A pneumatic cylinder sticks out from the side of a moving frame in a depalletizer, where people pass with pallets. It needs a cover against knocks from above and from the sides.

- Datum: the top outer edge of the frame's rail, at the cylinder's middle. The rail is 50 mm wide and 100 mm high.
- The rail's top has M6 threads 85 mm to each side of the middle, 25 mm in from the edge.
- The cylinder's axis is 50 mm below the rail's top. It reaches 175 mm out.
- Its air hoses rise from below and stand up to 85 mm to one side of the axis.
- Room: 305 mm out, where the safety distance to a light barrier begins; 270 mm to each side, where guide rods pass; and no lower than the rail's underside.
- The cylinder must be reachable with a hex key in minutes.
- 40 a year, indoors.

What has to be kept off is a knock from above or the side, while the hoses need the underside open. That makes a hood with a top and two skirts, folded from one 2 mm steel blank and painted.

It is 250 mm wide, which leaves 123 mm inside to each side of the axis, against the 85 mm that the hoses take. It reaches 300 mm out, 5 mm inside the limit. The skirts end 98 mm below the rail's top, just above its underside.

The top laps 45 mm on to the rail, with two 6.6 mm holes for M6 screws. Undoing two screws frees the whole cover. The skirts start 2 mm off the rail's face, so they can't hold the top up from its seat.

The front edge of the top is a shallow arc, and the skirts' lower front corners are rounded to 80 mm, so a passing sleeve or carton has no sharp corner to catch.

CAD program (CadQuery, mm):

```python
"""Cylinder cowl. Lies on a rail with its lap, at y < 0, and hangs its skirts to either side of the cylinder.

Drawn upside down: z points to the floor, and z = 0 is the top's upper face, 2 above the rail's top. y = 0 is the rail's outer face.
"""

import math

import cadquery as cq

CLEAR = {4: 4.5, 5: 5.5, 6: 6.6, 8: 9, 10: 11, 12: 13.5, 14: 15.5, 16: 17.5}  # ISO 273
FRAME = (50, 100, 3)
COWL, COWL_LAP, COWL_T, COWL_SCREWS = (250, 300, 100), 45, 2, 170


def bend_room(t):
    """What a right-angled bend takes of the outer size: the inner radius of 1.25 t, and t."""
    return 2.25 * t


def flange(x, start, end, height, t):
    """A flange folded up from the sheet's edge at x, towards +x, from y = start to y = end."""
    outer = bend_room(t)
    inner = outer - t
    s = math.sqrt(0.5)
    return (
        cq.Workplane("XZ", origin=(x, end, 0))
        .moveTo(0, 0)
        .threePointArc((outer * s, outer - outer * s), (outer, outer))
        .lineTo(outer, height)
        .lineTo(inner, height)
        .lineTo(inner, outer)
        .threePointArc((inner * s, outer - inner * s), (0, t))
        .close()
        .extrude(end - start)
    )


w, length, depth = COWL
half, skirt_end, nose = w / 2 - bend_room(COWL_T), length - 30, 80

top = (
    cq.Workplane("XY")
    .moveTo(-half, skirt_end)
    .lineTo(-half, -COWL_LAP)
    .lineTo(half, -COWL_LAP)
    .lineTo(half, skirt_end)
    .threePointArc((0, length), (-half, skirt_end))
    .close()
    .pushPoints([(-COWL_SCREWS / 2, -FRAME[0] / 2), (COWL_SCREWS / 2, -FRAME[0] / 2)])
    .circle(CLEAR[6] / 2)
    .extrude(COWL_T)
)
skirt = flange(half, 2, skirt_end, depth, COWL_T).edges("|X and >Z and >Y").fillet(nose)

result = top.union(skirt).union(skirt.mirror("YZ"))
```
